- Slides in a mixing valve to set the ratio of hot to cold water. As it opens one, it closes the other.
- Datum: the middle of a 50 mm bore.
- Two sealing lands, each from 24 to 42 mm either side, part a middle outlet chamber from the hot and cold chambers outside them.
- Cold seat: a flat metal face at +66 mm. Hot seat: a rubber ring, 35 to 48.9 mm in diameter, at −65.7 mm, to be pressed in by 0.3 mm. A metal head, 40 mm in diameter with a 1 mm chamfer, holds the ring from inside and stands 2 mm proud of it, to −63.7 mm.
- Travel: 5 mm each way.
- Drive rod: along the axis from the cold side, its shoulder at +4 mm, with an M8 stud 20 mm long beyond it. The lock nut is tightened from the hot end.
- Thrust up to 440 N; peak flow 250 l/min; drinking water up to 80 C, 15 bar at test.
- 800 a year.

An open sleeve lets pressure reach both ends, so the drive fights it mainly on the rod's section. It is turned from 316 stainless bar, which resists hot water and keeps a fine finish beside its seals. The outside is cut in one chucking.

At 122 mm long, its ends stand 5 mm from the cold seat and 4.7 mm from the hot one in mid-travel. An 8 mm web in the middle takes the rod and nut.

The 41 mm bore flares to 47 mm at each end. That leaves a narrow rim, which sinks into the rubber with less force, and room for the hot seat's 40 mm head, which enters by 2.3 mm when shut. The open hot gap is π × 47 × 9.7 = 1,430 mm² at the rim. From there to the head's chamfered edge, 8.9 mm away on the slant, it narrows to π × (23.5 + 19) × 8.9 = 1,190 mm².

Four 20 mm windows on each side give 1,257 mm². They sit 14.5 mm from the middle, so they are clear of the land when their side is fully open.

O-ring grooves at 33 mm travel between 26 and 40 mm, always inside the lands.

CAD program (FreeCAD, mm):

```python
"""Shuttle."""

import FreeCAD as App
import Part
from FreeCAD import Vector

PLAY = 0.06
BORE = 50
LAND = (24, 42)
PAD_X = sum(LAND) / 2
SEAT_X, STROKE, SHUTTLE_BORE, WEB, WINDOW, WINDOW_X = 66, 10, 41, 8, 20, 14.5
SHUTTLE_HALF = SEAT_X - STROKE / 2
CORD = 3


def turned(*outline):
    """Revolves an outline of (radius, place along the axis) about Z."""
    points = [Vector(x, 0, z) for x, z in outline]
    face = Part.Face(Part.makePolygon(points + points[:1]))
    return face.revolve(Vector(0, 0, 0), Vector(0, 0, 1), 360)


def seal_groove(bore, cord, z):
    """An O-ring groove in a shaft: 20% squeeze, three quarters full."""
    root, half = bore / 2 - 0.8 * cord, round(0.67 * cord, 1)
    return turned((root, z - half), (bore / 2, z - half), (bore / 2, z + half), (root, z + half))


r, bore = (BORE - 2 * PLAY) / 2, SHUTTLE_BORE / 2
upper = [
    (r, SHUTTLE_HALF - 1),
    (r - 0.4, SHUTTLE_HALF),
    (bore + 3, SHUTTLE_HALF),
    (bore, SHUTTLE_HALF - 4),
    (bore, WEB / 2),
    (4.25, WEB / 2),
]
lower = [(x, -z) for x, z in reversed(upper)]
shuttle = turned(*upper, *lower)
for side in (1, -1):
    shuttle = shuttle.cut(seal_groove(BORE, CORD, side * PAD_X))
    for axis in (Vector(1, 0, 0), Vector(0, 1, 0)):
        start = Vector(0, 0, side * WINDOW_X) - axis * BORE
        window = Part.makeCylinder(WINDOW / 2, 2 * BORE, start, axis)
        shuttle = shuttle.cut(window)

result = shuttle
Part.show(result)
```
